Three cores end inside a moulded 13 A plug, and each needs a terminal.

- Core: 1.5 mm² of fine copper strands, 2.75 mm over its insulation, stripped for 5 mm.
- The terminal is fixed on a brass shoulder (datum) by a hollow tail, 2.2 mm across, rolled over to a head of 3.5 mm. It needs a 2.3 mm hole and a thickness of 0.6 mm. Shoulders differ: 5.15 x 2.8 mm, 4 x 8 mm, or 4 mm round.
- Behind the last two shoulders there are 2.7 mm for terminal and core together. The plastic round each shoulder lies 0.2 mm lower, so a core beside it has 2.9 mm.
- Behind the first there are 7.6 mm. Its terminal lies turned over, with barrel and core beside the plastic round the pin, which reaches 4.1 mm from the hole's centre.
- No solder. The rolling tool must reach the tail with the core attached.
- 13 A continuous. Plastic is moulded round the joint afterwards and takes all pull on the core.
- 600,000 a year.

With 2.7 mm of depth, the core has to lie beside the rivet and not on top of it. So the lug is a flat eye, 6.5 mm square with rounded corners, and a crimp barrel that starts 5 mm from the hole's centre. That leaves the rolling tool free, and the barrel clear of the plastic round the pin. The core's axis lies 1.2 mm above the lug's back, so its insulation reaches 2.6 mm above the back and 0.18 mm below it, within the 0.2 mm by which the plastic lies lower.

It is stamped from tinned copper. The neck, 2.6 x 0.6 mm, has 1.56 mm², no less than the core it feeds. Brass of that section would make about 3.6 times the heat, inside plastic.

The barrel is 4 mm long and leaves the die as an open U. In the crimp its two wings roll over, meet and tuck into the strands, which are squeezed to about four fifths of their section. The closed barrel is 3.6 mm wide and 2 mm high. I leave out a grip for the insulation, because the plastic moulded round the core holds it.

The part in CadQuery (millimetres):

```python
"""Flag lug."""

import cadquery as cq

STRIP_T, CRIMP = 0.6, [0.75, (90, 0.45), 0.05, (180, 0.3), 0.15]
BARREL_L = 4
RIVET_HOLE = 2.3
LUG_W = 6.5
LUG_NECK = 2.6
LUG_REACH = 5
EYE_R = 1.5


def across(y):
    """The plane square to the barrel's axis at y; its normal points to the eye."""
    return cq.Workplane("XZ", origin=(0, y, 0))


def crimp_barrel(y, length, t=STRIP_T):
    """A strip that is bent up alike on both sides of its floor."""
    floor, (_, bend_r), wall, (_, curl_r), lip = CRIMP
    side = floor + bend_r + t
    wall_z = bend_r + t
    curl_z = wall_z + wall
    return (
        across(y)
        .moveTo(0, 0)
        .lineTo(floor, 0)
        .tangentArcPoint((side, wall_z), relative=False)
        .lineTo(side, curl_z)
        .tangentArcPoint((side - 2 * (curl_r + t), curl_z), relative=False)
        .lineTo(side - 2 * (curl_r + t), curl_z - lip)
        .lineTo(side - 2 * curl_r - t, curl_z - lip)
        .lineTo(side - 2 * curl_r - t, curl_z)
        .tangentArcPoint((side - t, curl_z), relative=False)
        .lineTo(side - t, wall_z)
        .tangentArcPoint((floor, t), relative=False)
        .lineTo(0, t)
        .close()
        .extrude(length)
        .mirror("YZ", union=True)
    )


def make_flag_lug():
    """An eye, and a crimp barrel, drawn closed, on a neck as wide as the open barrel's floor."""
    neck = cq.Workplane("XY").box(LUG_NECK, LUG_REACH, STRIP_T, centered=(True, False, False))
    return (
        cq.Workplane("XY")
        .box(LUG_W, LUG_W, STRIP_T, centered=(True, True, False))
        .edges("|Z")
        .fillet(EYE_R)
        .union(neck)
        .faces(">Z")
        .workplane(origin=(0, 0, 0))
        .hole(RIVET_HOLE)
        .union(crimp_barrel(LUG_REACH + BARREL_L, BARREL_L))
    )


result = make_flag_lug()
```
